Between a cart wheel and each of its bearings, a ring must keep the distance and give a rotary seal something to run on.
- It slides on a ground 75.03 mm shaft that has an R2 fillet at the wheel end.
- One face bears on the wheel hub or on a 100 mm shaft collar; the other, 27 mm away, on the bearing's inner ring, which is 88 mm outside. It must not touch the outer ring.
- The seal is 100 × 120 × 12. Its lip runs between 8 and 15 mm from the wheel end, and is pushed on from the bearing end.
- Side push through the ring: 9.5 kN.
- Grit and scale from a forge floor; slow turning, for years.
- 480 a year.

Gritty seals wear grooves, so the running surface has to be hard and replaceable. That speaks for a separate C45 sleeve: turned from hollow bar, induction-hardened to at least 55 HRC and plunge-ground where the lip runs.

The 100 mm land and the lead-in at its bearing end are 22 mm long together. A 1 mm chamfer would be too small to lead the seal on: it would start at 98 mm, about the size of the free lip, which could catch there and turn over. So the lead-in starts at 94.5 mm and rises at 25°, with its edges rounded to 1 mm. It is 5.9 mm long, and the rounding takes another 0.2 mm. That leaves 15.9 mm of land, still beyond the lip's 15 mm.

The last 5 mm step down to 86 mm. That end bears on the inner ring alone, and the 9.5 kN gives less than 10 MPa on it.

The bore has 0.08 mm of play on the shaft, as the end faces do the locating. At the wheel end a 2.5 mm chamfer clears the shaft's R2 fillet; without it the sleeve would ride up on the fillet and not seat square.

CAD program (CadQuery, mm):

```python
"""Seal sleeve."""

import cadquery as cq

PRESS, SLIP = 0.03, 0.04  # press fit, on the diameter; play a side
LEAD_IN_D, LEAD_IN_L, LEAD_IN_R = 94.5, 5.9, 1  # leads the seal's lip on at 25 degrees: diameter at its start, length, and radius of its edges
TREAD_W = 90
FLANGE_W = 20
WHEEL_W = TREAD_W + FLANGE_W
JOURNAL_D = 75
ROOT_CHAMFER = 2.5
SLEEVE_AT = WHEEL_W / 2
BEARING_AT = 82
WHEEL_SEAL = (100, 120, 12)
SHOULDER_D = 86
SHOULDER_L = 5

SLEEVE_L = BEARING_AT - SLEEVE_AT
LAND_L = SLEEVE_L - SHOULDER_L - LEAD_IN_L
BORE_R = (JOURNAL_D + PRESS + 2 * SLIP) / 2

result = (
    cq.Workplane("XZ")
    .polyline([
        (BORE_R + ROOT_CHAMFER, 0),
        (WHEEL_SEAL[0] / 2, 0),
        (WHEEL_SEAL[0] / 2, LAND_L),
        (LEAD_IN_D / 2, LAND_L + LEAD_IN_L),
        (SHOULDER_D / 2, LAND_L + LEAD_IN_L),
        (SHOULDER_D / 2, SLEEVE_L),
        (BORE_R, SLEEVE_L),
        (BORE_R, ROOT_CHAMFER),
    ])
    .close()
    .revolve(360, (0, 0), (0, 1))
    # both edges of the lead-in
    .edges("%CIRCLE")
    .filter(lambda e: e.radius() > LEAD_IN_D / 2 - 0.1 and e.Center().z > LAND_L - 0.1)
    .fillet(LEAD_IN_R)
)
```
